Each of a robotic mower's three blades hangs under a spinning disc and must swing freely on its fastener. The blade is 0.6 mm thick with a 6.3 mm eye; its lower face runs 1.2 mm under the disc's underside, where an M4 threaded insert, 6 mm long, ends flush in a hole 8.3 mm deep. At 3,000 rpm the blade pulls sideways with 18 N. The ground is as near as 30 mm, the surroundings are wet and gritty, and the owner changes blades from below with one simple tool. We need 60,000 a year.

A plain screw would clamp the blade, so this one has a shoulder: 6 mm in diameter and 1.2 mm long, it stops on the insert and the disc and leaves the 0.6 mm blade 0.6 mm of axial play and 0.3 mm in its eye. The screw can be tightened fully while the blade stays free. Medium-strength threadlocker in the insert, fresh at each change of blades, keeps it from working loose and throwing a blade.

The weakest section is the 3 mm relief under the thread, which lets the shoulder seat. With 18 N at most 1.9 mm from its far end, the bending is 34 N mm, or about 13 MPa, so stainless 304 is strong enough and resists the wet. The thread ends 6.5 mm above the shoulder, which uses the insert and stays inside the hole.

The head, 10 mm wide, overlaps the eye by about 1.9 mm all round and is only 2.6 mm high, to keep off the ground. It has a 4 mm hexagon socket. Heading in two blows and thread rolling suit 60,000 a year; the relief, thinner than the blank for the thread, is turned in between.

The part in build123d (millimetres):

```python
"""Blade screw."""

import math
from build123d import *

DISC_Z = 1.2
PORT_D = 21
PORT_THREAD_D = 24
PITCHES = {4: 0.7, 5: 0.8, 6: 1, PORT_D: 1, PORT_THREAD_D: 1.5}
BLADE_SCREW, BLADE_SOCKET = (10, 2.6, 6, DISC_Z, 4, 6.5), (4, 1.7)


def polar(r, degrees):
    return r * math.cos(math.radians(degrees)), r * math.sin(math.radians(degrees))


def hexagon(flats):
    return [polar(flats / math.sqrt(3), 60 * k) for k in range(6)]


def turned(profile):
    """A solid of revolution about z from (radius, z) points."""
    return Solid.revolve(Face(Wire.make_polygon([(r, 0, z) for r, z in profile])), 360, Axis.Z)


def screw_neck(thread_d):
    """Diameter and width of the relief that lets a shoulder seat."""
    return round(thread_d - 1.4 * PITCHES[thread_d], 1), PITCHES[thread_d]


def threaded_end(shoulder, d, length, neck):
    tip = shoulder + length
    root = [(neck[0] / 2, shoulder), (neck[0] / 2, shoulder + neck[1]), (d / 2, shoulder + neck[1])] if neck else [(d / 2, shoulder)]
    return [*root, (d / 2, tip - 0.4), (d / 2 - 0.4, tip), (0, tip)]


def shoulder_screw(head_d, head_h, shank_d, shank_l, thread_d, thread_l, neck=None):
    """The profile of a screw whose head lies under z = 0 and whose shank points up."""
    return [(0, -head_h), (head_d / 2 - 0.6, -head_h), (head_d / 2, 0.6 - head_h), (head_d / 2, 0), (shank_d / 2, 0), (shank_d / 2, shank_l), *threaded_end(shank_l, thread_d, thread_l, neck)]


profile = shoulder_screw(*BLADE_SCREW, screw_neck(BLADE_SCREW[4]))
socket = BLADE_SOCKET

with BuildPart() as screw:
    add(turned(profile))
    with BuildSketch(Plane.XY.offset(profile[0][1])):
        Polygon(*hexagon(socket[0]), align=None)
    extrude(amount=socket[1], mode=Mode.SUBTRACT)

result = screw.part
```
